The camera mast of an outdoor patrol robot needs a seat on the welded aluminium frame. Take the mast's axis as datum. Two 30 mm square tubes run across the frame, their centre lines 100 mm ahead of the axis and 127 mm behind it, with their tops level. The mast is a 114.3 x 4 mm pipe that stands on your part. Round its foot lies an 8 mm flange, 172 mm across, with six 9 mm holes on a 146 mm circle, the first 30 degrees off straight ahead. It is bolted down with M8 x 20 screws from above.

Cables pass on both sides, so stay within 90 mm of the middle. Someone pushing at the mast's head puts up to 188 N m into the foot, from any direction. The mast must come off again. Rain is kept out, damp is not. 30 a year.

The part bridges two tubes and gives six screws a thread. A flat plate does both, laser cut from 6061-T6, which welds to the frame. The threads are tapped after welding, so heat can't pull them out of place.

It is 12 mm thick. The screws reach 12 mm below the flange, which is 1.5 diameters of thread. A fore-and-aft push gives 188 / 0.227 = 828 N at each tube, and 105 N m beside the axis. The weakest section runs through the central hole and two threads, where 56 mm of width remains: 105,000 / 1,344 mm³ = 78 MPa, with the flange's help ignored.

The 96 mm hole saves about 0.23 kg and still leaves the pipe's whole end on metal. The plate is 168 mm wide at the mast and narrows to 100 mm at its ends. Each end stops 6 mm short of the tube's far side, which leaves a ledge for the fillet weld.

The part in CadQuery (millimetres):

```python
"""Mast plate."""

from math import cos, radians, sin
import cadquery as cq

FRONT_TOP = (262, 480)
REAR_TOP = (815, 480)
TUBE = 30
UPPER_Z = 535
POST_Y, RAIL_Y = (322, 723), (20, 1060)
CROSS_Y = (35, FRONT_TOP[0], *POST_Y, REAR_TOP[0], 1045)
FRAME_TOP = UPPER_Z + TUBE / 2
MAST_Y = 135
MAST_FOOT = FRAME_TOP + 12
MAST_PCD = 146
CAMERA_ANGLES = range(30, 360, 60)


def both(points):
    """The closed outline of which points is the left half."""
    return [*points, *((-x, y) for x, y in reversed(points))]


def spot(angle, radius):
    return radius * sin(radians(angle)), -radius * cos(radians(angle))


MAST_BOLTS = [spot(a, MAST_PCD / 2) for a in CAMERA_ANGLES]

edge = [(50, RAIL_Y[0] + 6 - MAST_Y), (84, -50), (84, 50), (50, CROSS_Y[1] + 9 - MAST_Y)]

result = (
    cq.Workplane("XY")
    .polyline(both(edge))
    .close()
    .extrude(MAST_FOOT - FRAME_TOP)
    .edges("|Z")
    .fillet(8)
    .faces(">Z")
    .workplane(origin=(0, 0, 0))
    .hole(96)
    .pushPoints(MAST_BOLTS)
    .hole(8)
)
```
